- It leads a 6 mm cable out of the rear of a sealed electronics housing.
- Datum: the housing's outer rear face, on the barrel's axis.
- The wall is 8 mm thick and threaded M24 x 1.5. An O-ring lies in its face, in a groove that reaches 31 mm across.
- At the far end sits an M12 x 1.5 cable gland: thread 6 mm long, hexagon 14 mm, 19 mm high.
- The cable then drops to a socket 100 mm behind datum and 134 mm below the axis.
- 1 bar of air inside; sewage outside.
- 60 a year.

The pressure asks little: 1 bar on a 31 mm circle is about 75 N. What counts is a flat face for the O-ring and the right place for the gland.

The barrel is turned from 6061-T6 bar. At 34 mm across, its shoulder covers the 31 mm groove with 1.5 mm to spare. The M24 spigot is 8 mm long, as deep as the wall, with a relief behind its thread so that the shoulder seats fully.

It stands out 76 mm. With the gland the cable leaves at 95 mm, just short of the line above its socket, and can turn down in an open loop.

A 16 mm bore gives the cable room and narrows to the gland's thread over the last 10 mm. The rear edge is rounded to 8 mm radius, which still leaves an 18 mm flat for the gland's hexagon, 16 mm across its corners.

CAD program (CadQuery, mm):

```python
"""Rear barrel."""

import cadquery as cq

GLAND_D = 12
BOX_REAR = 262
BOX_ROOM_Y = (147, 254)
TAIL_D = 34
TAIL_L = 76
TAIL_THREAD = 24
TAIL_BORE = 16


def make_rear_barrel():
    r, thread, spigot = TAIL_D / 2, TAIL_THREAD / 2, BOX_ROOM_Y[1] - BOX_REAR
    return (
        cq.Workplane("XZ")
        .moveTo(TAIL_BORE / 2, spigot)
        .lineTo(thread - 1, spigot)
        .lineTo(thread, spigot + 1)
        .lineTo(thread, -3)
        .lineTo(thread - 1.1, -3)
        .lineTo(thread - 1.1, 0)
        .lineTo(r, 0)
        .lineTo(r, TAIL_L - 8)
        .tangentArcPoint((r - 8, TAIL_L), relative=False)
        .lineTo(GLAND_D / 2, TAIL_L)
        .lineTo(GLAND_D / 2, TAIL_L - 10)
        .lineTo(TAIL_BORE / 2, TAIL_L - 10.7)
        .close()
        .revolve(360, (0, 0, 0), (0, 1, 0))
    )


result = make_rear_barrel()
```
